- Fixed platform of a small lift that raises a heating block under a sample plate. Datum: lift axis, x and y level.
- Stands on four posts with M4 threads at x ±44, y ±42 mm.
- Below hangs a NEMA 17 motor: pilot 22 mm, M3 on a 31 mm square, its screw pointing up.
- Two flanged ball bushes at x ±32: body 15 mm across and 19 long, flange on top with M3 holes on a 24 mm circle.
- On top: a rubber stop with an M6 stud at y 27, and a fork sensor with two M3 screws at x 0, y -25.1 and -44.1.
- Screws with 9 mm heads pass upward through it at x ±45, y ±27.
- Peak lifting force 150 N.
- Room 120 x 120 mm.
- 300 a year; warm, occasional splashes.

One plate can hold the motor, both guides, the stop and the sensor, so their positions come from one milling set-up and the fitter aligns nothing. It measures 104 x 100 x 10 mm, just enough to surround the posts' screws.

Strength doesn't set the thickness. The weakest line runs through the motor's bore and both bush bores, where about 52 mm of metal is left. With 150 N in the middle of the 84 mm span across that line, the stress is 150 x 84/4 divided by 860 mm³ = 3.7 MPa. The 10 mm give each bush a long reamed seat and the M3 and M6 threads enough depth.

Each bush is held by two screws on a diagonal. A chamfer leads it into its seat. The motor's pilot sits in a 22.2 mm bore. Four 10 mm holes let the heater's screws through from below, so the heater can be fitted after the lift is built.

The material is 6061, anodised.

CAD program (CadQuery, mm):

```python
"""Heater bridge."""

from math import cos, radians, sin
import cadquery as cq

CLEAR = {3: 3.4, 4: 4.5, 5: 5.5, 6: 6.6}  # clearance holes by thread
LEAD_IN = 0.5


def polar(r, angle):
    return r * cos(radians(angle)), r * sin(radians(angle))


def ring(r, count, first=0):
    return [polar(r, first + 360 * k / count) for k in range(count)]


def grid(du, dv, nu=2, nv=2):
    return [((i - (nu - 1) / 2) * du, (j - (nv - 1) / 2) * dv) for i in range(nu) for j in range(nv)]


def around(centre, points):
    return [(centre[0] + u, centre[1] + v) for u, v in points]


NEMA17_PILOT = 22
NEMA17_SCREWS = grid(31, 31)
FORK_SCREWS = grid(19, 0, 2, 1)
FLAG_T = 1.21
BRIDGE = (104, 100, 10)
BRIDGE_POSTS = grid(88, 84)
GUIDES = grid(64, 0, 2, 1)
BUSH_D = 15
BUSH_SCREWS = ring(12, 2, 45)
HEATER_BUFFER = (0, 27)
PLATEN = (104, 68, 16)
HEATER_PINS = grid(90, 54)
HEATER_FORK = (0, -(PLATEN[1] + FLAG_T) / 2)


bridge = (
    cq.Workplane("XY")
    .box(*BRIDGE, centered=(True, True, False))
    .edges("|Z")
    .fillet(6)
    .faces(">Z")
    .workplane(origin=(0, 0, 0))
    .pushPoints([(0, 0)])
    .hole(NEMA17_PILOT + 0.2)
    .pushPoints(NEMA17_SCREWS)
    .hole(CLEAR[3])
    .pushPoints(GUIDES)
    .cskHole(BUSH_D, BUSH_D + 2 * LEAD_IN, 90)
    .pushPoints([p for guide in GUIDES for p in around(guide, BUSH_SCREWS)] + around(HEATER_FORK, [(v, u) for u, v in FORK_SCREWS]))
    .hole(3)
    .pushPoints([HEATER_BUFFER])
    .hole(6)
    .pushPoints(BRIDGE_POSTS)
    .hole(CLEAR[4])
    .pushPoints(HEATER_PINS)
    .hole(10)  # the heater's pins go in through these
)

result = bridge
```
